Every wheel of a transfer cart's castor runs on two sealed ball bearings, 90 × 140 × 24 mm. A nut on the pin draws all the inner rings together. Between the two inner rings of a wheel a distance piece is missing.

What it must do:
- Slide on a pin of 89.97 mm diameter.
- Keep the inner rings exactly as far apart as the wheel's shoulder keeps the outer rings: 52 mm nominal. Any difference loads the balls sideways.
- Touch the inner rings only; their lands end at 105 mm diameter, where the seals begin.
- Pass a side force of 6 kN.
- Stay clear of the turning wheel, whose bore here is 130 mm.

Yearly quantity: 480.

Length is what matters here, so the part is a plain ring with two faced ends, turned from C45 tube. Each one is faced to the measured shoulder of its wheel, 52 mm nominal. That keeps the tolerance of the shoulder's length out of the bearings.

The bore is 90 mm, a sliding fit on the pin with 0.03 mm of clearance.

Outside it measures 99.7 mm. That keeps it on the inner rings' faces, more than 2 mm short of the seals, and leaves 15 mm of air to the turning wheel. The wall of nearly 5 mm has an area of about 1,450 mm², so 6 kN of side force means 4 MPa. The rest of its strength is there for the nut's clamping.

Edges are broken by 0.5 mm so that no burr lifts a ring.

The part in FreeCAD (millimetres):

```python
"""Bearing spacer."""

import FreeCAD as App
import Part
from FreeCAD import Vector

SLIP = 0.03  # clearance of sliding fits, off the shaft
CASTOR_W = 100
PIN_D = 90
HUB_BEARING_W = 24
HUB_SEAT_Z = CASTOR_W / 2 - HUB_BEARING_W
CHEEK_BORE = 100
JOURNAL_D = CHEEK_BORE - 0.2  # the pin's thick end, loose in the bores of the castor's fork; the spacer's outside follows it


def ring(bore, d, z0, z1, edge=0.5):
    """A plain ring with broken edges."""
    base = Vector(0, 0, z0)
    body = Part.makeCylinder(d / 2, z1 - z0, base).cut(Part.makeCylinder(bore / 2, z1 - z0, base))
    return body.makeChamfer(edge, [e for e in body.Edges if isinstance(e.Curve, Part.Circle)])


JOURNAL_R = JOURNAL_D / 2 - SLIP


def make_bearing_spacer():
    """Stands between a wheel's two inner rings, and is faced to the length of the hub's shoulder."""
    return ring(PIN_D, 2 * JOURNAL_R, 0, 2 * HUB_SEAT_Z)


result = make_bearing_spacer()
Part.show(result)
```
